Outer shell of a mains-powered benchtop centrifuge, 3,000 a year, flame-retardant, at most 310 x 400 mm in plan. Datum: spin axis (y forward) and the base's top face.

- Stands on base lugs at y −88 and 188. Side screws M4: y −65 and 165, height 11.
- Carries a 3 mm deck, underside at 164. Screws: (±51.5, −115), (±100, 130).
- Centres a guard bowl's rim, 234 mm across, top at 160.3. A gasket 239 mm across hangs under the deck.
- Two hinge blocks at height 164, x ±60 to ±119, y back from −102. Screws from below: x ±80 and ±98, y −108. Each tilts rearward with 6.9 N m.
- Lid lock: blade slot 5 mm wide, y 125.5 to 150; screws (±10.5, 145.5); 108 N upward. Release pin: left side, y 152, height 84.
- Control panel 168 x 70, sloping forward at 50°, centred at y 188, height 131; screws 152 x 54, board 136 x 52.
- Mains inlet 50 x 24.6: rear, x −83, height 15.4.
- Lid above the deck: front edge at y 157, hinge axis at y −120.5, height 182. Between the corners its rear edge sweeps a radius of 11.2 mm.

One moulding in flame-retardant ABS gives the closed shape and holds most neighbours in place. The wall is 3 mm with 2° of draft, and the shell is open below so that the core pulls straight out.

A ledge 3 mm thick carries deck, hinge blocks and lock. Its 242 mm opening clears the gasket. Six fins under it, each with a lead-in, centre the bowl's rim at 117.3 mm radius as the shell is lowered.

The hinge load decides the ribbing. A block tips about its rear edge, 21 mm behind its screws, so 6.9 N m pulls with about 330 N on two screws. Three ribs 22 mm deep run from the rear wall to a cross rib that reaches the side wall, so the ledge does not carry this alone. Another rib, 17 mm deep, spans from side to side by the lock.

Side holes are formed by pins in the tool. The four panel holes lie square to the slope and are drilled in a jig.

CAD program (CadQuery, mm):

```python
"""Housing. The spin axis is z, and y points forward; the base's top face lies at z = 22."""

from math import cos, radians, sin, tan
import cadquery as cq

WIDTH, REAR, CORNER, WALL, DRAFT = 270, -135, 26, 3, 2
FRONT, SLOPE_Y, SLOPE, SLOPE_EDGE = 225, 158, 50, 6  # sloping front
BOTTOM, LEDGE, DECK, RIM = 22, 186, 189, 195
CEILING = LEDGE - WALL
SEAM_BEND = [(108, RIM), (118, RIM), (119, DECK + 0.5), (124.5, DECK)]  # the seam drops round the rear corners
PLAY = 0.3
BOSS_D = 7
PILOT = 2.9
CLEAR_ST = 4
CLEAR_M4 = 4.5
CORNER_SCREW = (100, 130)  # a deck screw near each front corner
DECK_SCREWS = [(s * x, y) for x, y in ((51.5, -115), CORNER_SCREW) for s in (-1, 1)]
DECK_GATE_X = 50
WELL_R = 121
SIDE_SCREW_Y, SIDE_SCREW_Z = (-65, 165), 33
KERB_H, GUSSET_X, GUSSET_Y, GUSSET_H = 4, 16, -100, 22  # the deck's kerb round the lock's blade slot, and ribs under each hinge
LID_FRONT = 157
HINGE_X = 89
HINGE_Y = -120.5
HINGE_Z = 204
BLOCK_X0 = 60
BLOCK_X1 = 119
BLOCK_FRONT = -102
SWEEP_R = 11.8
BLOCK_SCREWS = [(x, -108) for x in (-9, 9)]  # x from HINGE_X, y from the spin axis
SHEET = 2
INLET_X = -83
INLET_Z = 37.4
INLET_W = 50
INLET_H = 24.6
BOWL_R = 117
BOWL_TOP = 182.3
LOCK_Y = 133
PIVOT_Z = 136
TAIL = 30
PUSH_Z = SHEET + 16.8
STRIKER_Y = LOCK_Y + 2.5
LOCK_SCREWS = [(x, LOCK_Y + 12.5) for x in (-10.5, 10.5)]
SLOPE_PLANE = cq.Plane((0, SLOPE_Y, DECK), (-1, 0, 0), (0, sin(radians(SLOPE)), cos(radians(SLOPE))))
PANEL_SIZE = (136, 52)


def pad(x0, x1, y0, y1, z0, z1, taper=0.0, corner=0.0):
    """A block that rises or hangs from z0 to z1 and narrows by its taper."""
    width, depth, height = abs(x1 - x0), abs(y1 - y0), abs(z1 - z0)
    if taper < 0:  # widens, so it is drawn from its far end
        grow = height * tan(radians(-taper))
        width, depth = width + 2 * grow, depth + 2 * grow
        corner = corner + grow if corner else 0
        z0, z1 = z1, z0
    plan = cq.Sketch().rect(width, depth)
    if corner:
        plan = plan.vertices().fillet(corner)
    base = cq.Plane(((x0 + x1) / 2, (y0 + y1) / 2, z0), (1, 0, 0), (0, 0, z1 - z0))
    return cq.Workplane(base).placeSketch(plan).extrude(height, taper=abs(taper))


def boss(d, x, y, z0, z1, taper=0.5):
    """A round post or core pin that hangs from z0, d across there."""
    height = z0 - z1
    cone = cq.Solid.makeCone(
        d / 2, d / 2 - height * tan(radians(taper)), height, cq.Vector(x, y, z0), cq.Vector(0, 0, -1)
    )
    return cq.Workplane(obj=cone)


def lean_in(z):
    return (z - BOTTOM) * tan(radians(DRAFT))


def case(z0, z1, inset=0.0, front=LID_FRONT + lean_in(DECK), taper=DRAFT):
    """The drafted plan that housing, deck and lid share."""
    s = inset + lean_in(z0)
    return pad(s - WIDTH / 2, WIDTH / 2 - s, REAR + s, front - s, z0, z1, taper, CORNER - s)


def under_seam():
    return (
        cq.Workplane("XZ", origin=(0, HINGE_Y + 10, 0))
        .moveTo(*SEAM_BEND[0])
        .bezier(SEAM_BEND[1:], includeCurrent=True)
        .lineTo(SEAM_BEND[-1][0], 0)
        .lineTo(0, 0)
        .lineTo(0, RIM)
        .close()
        .extrude(30)
        .mirror("YZ", union=True)
        .union(cq.Workplane("XY").box(2 * WIDTH, 2 * WIDTH, DECK, centered=(True, True, False)))
    )


def hull(inset=0.0):
    """The housing's outside, or the room that lies inset behind it."""
    above_slope = cq.Workplane(SLOPE_PLANE).workplane(offset=-inset).rect(2 * WIDTH, 2 * WIDTH).extrude(WIDTH)
    sweep = cq.Workplane("YZ", origin=(0, HINGE_Y, HINGE_Z)).circle(SWEEP_R).extrude(WIDTH / 2, both=True)
    return (
        case(BOTTOM - inset, LEDGE - inset if inset else RIM + 1, inset, FRONT)
        .intersect(under_seam())
        .cut(above_slope)
        .faces(cq.selectors.ParallelDirSelector(SLOPE_PLANE.zDir))
        .edges()
        .fillet(SLOPE_EDGE - inset)
        .cut(sweep)  # the lid's rear edge swings through here
    )


def bowl_guide():
    """A fin with a lead-in that centres the bowl's rim under the mouth."""
    top, low, deep = CEILING + WALL / 2, BOWL_TOP - 9, 10.5
    return (
        cq.Workplane("XZ")
        .polyline([(0, top), (0.1, low + 5), (2.5, low), (deep, low), (deep, top)])
        .close()
        .extrude(WALL, both=True)
        .intersect(pad(-1, deep, -1, 1, top, low, 0.5))
    )


def block_seat(side, play):
    return pad(side * (BLOCK_X0 - play), side * (BLOCK_X1 + play), REAR, BLOCK_FRONT + play, LEDGE, RIM + 1, -0.5)


SIDE_SCREWS = [(s * (WIDTH / 2 - lean_in(SIDE_SCREW_Z)), y, SIDE_SCREW_Z) for s in (-1, 1) for y in SIDE_SCREW_Y]
RELEASE_HOLE = (lean_in(PIVOT_Z - TAIL) - WIDTH / 2, LOCK_Y + PUSH_Z, PIVOT_Z - TAIL)

housing = hull().cut(hull(WALL)).cut(case(LEDGE, RIM + 1, WALL, taper=-1))
for s in (-1, 1):
    housing = housing.cut(block_seat(s, PLAY / 2))

span = WIDTH / 2 - lean_in(LEDGE) - 1
# carries the lock's pull to the side walls
housing = housing.union(pad(-span, span, WELL_R + 0.5, WELL_R + 2.5, CEILING + 1, CEILING - 17, 0.5))
for s in (-1, 1):  # a box of ribs leads each hinge's pull into the rear and side walls
    housing = housing.union(
        pad(s * (HINGE_X - GUSSET_X), s * span, GUSSET_Y - 1.9, GUSSET_Y, CEILING + 1, CEILING - GUSSET_H, 0.5)
    )
    for x in (s * HINGE_X - GUSSET_X, s * HINGE_X, s * HINGE_X + GUSSET_X):
        housing = housing.union(
            pad(x - 0.95, x + 0.95, REAR + lean_in(LEDGE) + 1, GUSSET_Y, CEILING + 1, CEILING - GUSSET_H, 0.5)
        )

for x, y in DECK_SCREWS:
    housing = housing.union(boss(BOSS_D, x, y, CEILING + 1, CEILING - 9))
    housing = housing.cut(boss(PILOT, x, y, LEDGE, CEILING - 9))

housing = housing.cut(
    cq.Workplane("XY", origin=(0, 0, CEILING))
    .circle(WELL_R)
    .pushPoints([(s * HINGE_X + x, y) for s in (-1, 1) for x, y in BLOCK_SCREWS])
    .circle(CLEAR_ST / 2)
    .pushPoints(LOCK_SCREWS)
    .circle(CLEAR_M4 / 2 + PLAY)
    .extrude(WALL)
)

guide = bowl_guide().translate((BOWL_R + PLAY, 0, 0))
for k in range(6):
    housing = housing.union(guide.rotate((0, 0, 0), (0, 0, 1), 60 * k))

# the slot for the lock's blade
housing = housing.cut(pad(-2.5, 2.5, STRIKER_Y - 10, STRIKER_Y + 14.5, DECK + KERB_H, CEILING - 1, 1, 1))
# clears the deck's gate scar
housing = housing.cut(
    pad(DECK_GATE_X - 7, DECK_GATE_X + 7, LID_FRONT - 7.5, LID_FRONT - WALL - 0.1, LEDGE, LEDGE - 0.7, 2)
)
notch = INLET_W / 2 + 1
housing = housing.cut(
    pad(INLET_X - notch, INLET_X + notch, REAR - 5, REAR + 10, BOTTOM - 1, INLET_Z + INLET_H / 2 + 0.7, 1)
)
for p in (*SIDE_SCREWS, RELEASE_HOLE):
    housing = housing.cut(
        cq.Workplane("YZ", origin=p).circle(CLEAR_M4 / 2 + PLAY).extrude(1.5 * WALL, both=True)
    )

console = (
    cq.Sketch()
    .rect(PANEL_SIZE[0] + 3, PANEL_SIZE[1] + 3)
    .vertices()
    .fillet(3)
    .reset()
    .rarray(152, 54, 2, 2)
    .circle(CLEAR_ST / 2)
)
housing = housing.cut(
    cq.Workplane(SLOPE_PLANE).center(0, -47).placeSketch(console).extrude(WALL + 1, both=True)
)

result = housing
```
